- Job: hold the top of one column under the top shelf of an audio stand. Nothing may show on the shelf.
- Above it: 5 mm tempered glass, enamelled underneath, with no holes.
- Datum: the face that meets the spacer below. The spacer's rim is 38 mm across, with a central collar 11.4 mm in diameter and 2 mm high that must be located.
- An M8 x 1.25 rod with a 1.2 mm end chamfer is screwed in by hand from below. Its end must stop 12.5 mm above the datum every time and never press on the glass.
- Room: 50 mm across, 25 mm high.
- Loads: rod pull 600 N, answered by the spacer's push; 35 N hanging when the stand is lifted; 25 N sideways with 3 N m at the datum.
- Heated living room.
- 80,000 a year.

The glass has no holes, so the disc is bonded to it with two-part epoxy. A 40 mm disc chamfered by 0.5 mm leaves a 39 mm bond face: 35 N gives 0.03 MPa, and the side load about 0.6 MPa. The rod's pull and the spacer's push cancel inside the disc, so the bond carries neither.

The thread is blind. Full thread ends 12.5 mm up, which stops the rod there with 8.8 mm engaged behind its chamfer. The tap runs to 14.5 mm and its drill to 16.5 mm. A 1.5 mm floor keeps glue out and makes the disc 18 mm thick. A recess 12 mm across and 2.5 mm deep takes the collar with 0.5 mm of depth to spare.

It is turned from 6061-T6 aluminium bar, drilled, tapped and parted, with the spacer face outward. The parted side is then faced, because it is the bond face. Anodising finishes it.

The model, in OpenSCAD:

```openscad
// Anchor disc.

$fn = 96;

SHELF_HOLE = 12; // diameter of the recess, the same as the holes in the stand's lower shelves
THREAD = 8;
TAP_DRILL = 6.8;
DISC_D = 40;
DISC_T = 18; // holds 10 of thread between recess and run-out
DISC_CHAMFER = 0.5;
DISC_FLOOR = 1.5; // between the hole and the bond face
DISC_RECESS = 2.5; // depth, for the spacer's collar
DISC_TAP = 14.5; // depth of the tap's tip

eps = 0.01;

module chamfered_disc(d, h, c) {
    rotate_extrude()
        polygon([
            [0, 0],
            [d / 2 - c, 0],
            [d / 2, c],
            [d / 2, h - c],
            [d / 2 - c, h],
            [0, h]
        ]);
}

// blind hole, up from the bottom face
module bore(d, depth) {
    translate([0, 0, -eps])
        cylinder(d = d, h = depth + eps);
}

module disc() {
    difference() {
        chamfered_disc(DISC_D, DISC_T, DISC_CHAMFER);
        bore(SHELF_HOLE, DISC_RECESS);
        bore(THREAD, DISC_TAP);
        bore(TAP_DRILL, DISC_T - DISC_FLOOR);
    }
}

disc();
```
